In a wearable robot's joint drive, this small gear takes the torque from the first planetary stage's carrier and drives the second stage.

Requirements, with heights from the carrier's upper face:
- It is held in the carrier's 6.00 mm bore, which has a 0.3 mm bevel at each end. The carrier is aluminium, 3 mm thick, and planets run close under it, so nothing may stand out below.
- It drives three planets of 27 teeth, module 0.4, 20° pressure angle, centres 9 mm from the axis, with teeth from 0.1 to 5.1 mm height.
- The output part turns 5.2 mm above the carrier.
- It transmits 2.4 N m at peak, in both directions, at up to 285 rpm, in grease.
- 80 pieces a year.

A centre distance of 9 mm less the planet's 5.4 mm leaves a pitch radius of 3.6 mm, which is 18 teeth. That is just enough to avoid undercut at 20°.

Each planet takes 2.4 / (3 × 0.0036) = 222 N. With teeth 5 mm wide and a form factor of 0.31, the root sees 222 / (5 × 0.4 × 0.31) = about 360 MPa, and it reverses. So the gear is hobbed from 16MnCr5 and case-hardened, with a thin skin that leaves such small teeth a tough core.

Gear and shank are one piece. The shank is 6.06 mm over its knurl, less than the 6.2 mm root circle, so the hob can run out over it. Pressed into the aluminium, the knurl carries 2.4 / 0.003 = 800 N round its surface, about 18 MPa over the 2.3 mm that grip between the bore's upper bevel and the shank's own. The shank is 2.9 mm long and ends 0.1 mm short of the carrier's far face.

The model, in CadQuery:

```python
"""Sun gear."""

import math
import cadquery as cq

MODULE, PRESSURE_ANGLE, BACKLASH = 0.4, 20, 0.03
SUN_TEETH = 18
FACE = 5
SHANK_D, SHANK_L, KNURL = 6, 2.9, 0.06              # the sun's shank, and how far its knurl stands over the hole


def polar(r, angle):
    return (r * math.cos(math.radians(angle)), r * math.sin(math.radians(angle)))


def spaced(count, start=0):
    return [start + 360 * k / count for k in range(count)]


def tooth_circles(teeth):
    """Root and tip radius of an outer gear."""
    return MODULE * (teeth / 2 - 1.25), MODULE * (teeth / 2 + 1)


def toothed(teeth, root_r, tip_r, thinner):
    """Involute teeth, the first on +x."""
    pitch_r = MODULE * teeth / 2
    base_r = pitch_r * math.cos(math.radians(PRESSURE_ANGLE))
    involute = lambda r: math.tan(math.acos(min(base_r / r, 1))) - math.acos(min(base_r / r, 1))
    half = lambda r: math.degrees((math.pi * MODULE / 2 - thinner) / (2 * pitch_r) + involute(pitch_r) - involute(r))
    foot_r, step = max(base_r, root_r), 360 / teeth
    outline = cq.Workplane("XY").moveTo(*polar(root_r, -half(root_r)))
    for angle in spaced(teeth):
        if root_r < foot_r:
            outline = outline.lineTo(*polar(foot_r, angle - half(foot_r)))
        outline = (
            outline
            .threePointArc(polar(pitch_r, angle - half(pitch_r)), polar(tip_r, angle - half(tip_r)))
            .threePointArc(polar(tip_r, angle), polar(tip_r, angle + half(tip_r)))
            .threePointArc(polar(pitch_r, angle + half(pitch_r)), polar(foot_r, angle + half(foot_r)))
        )
        if root_r < foot_r:
            outline = outline.lineTo(*polar(root_r, angle + half(root_r)))
        outline = outline.threePointArc(polar(root_r, angle + step / 2), polar(root_r, angle + step - half(root_r)))
    return outline.close()


root_r, tip_r = tooth_circles(SUN_TEETH)

shank = cq.Workplane("XY").circle((SHANK_D + KNURL) / 2).extrude(-SHANK_L).faces("<Z").edges().chamfer(0.3)
wheel = (
    cq.Workplane("XY")
    .circle(tip_r)
    .extrude(FACE)
    .faces(">Z")
    .edges()
    .chamfer(0.2)
    .union(shank)
    .intersect(toothed(SUN_TEETH, root_r, tip_r + 0.02, BACKLASH).extrude(FACE + 1, both=True))
)

result = wheel
```
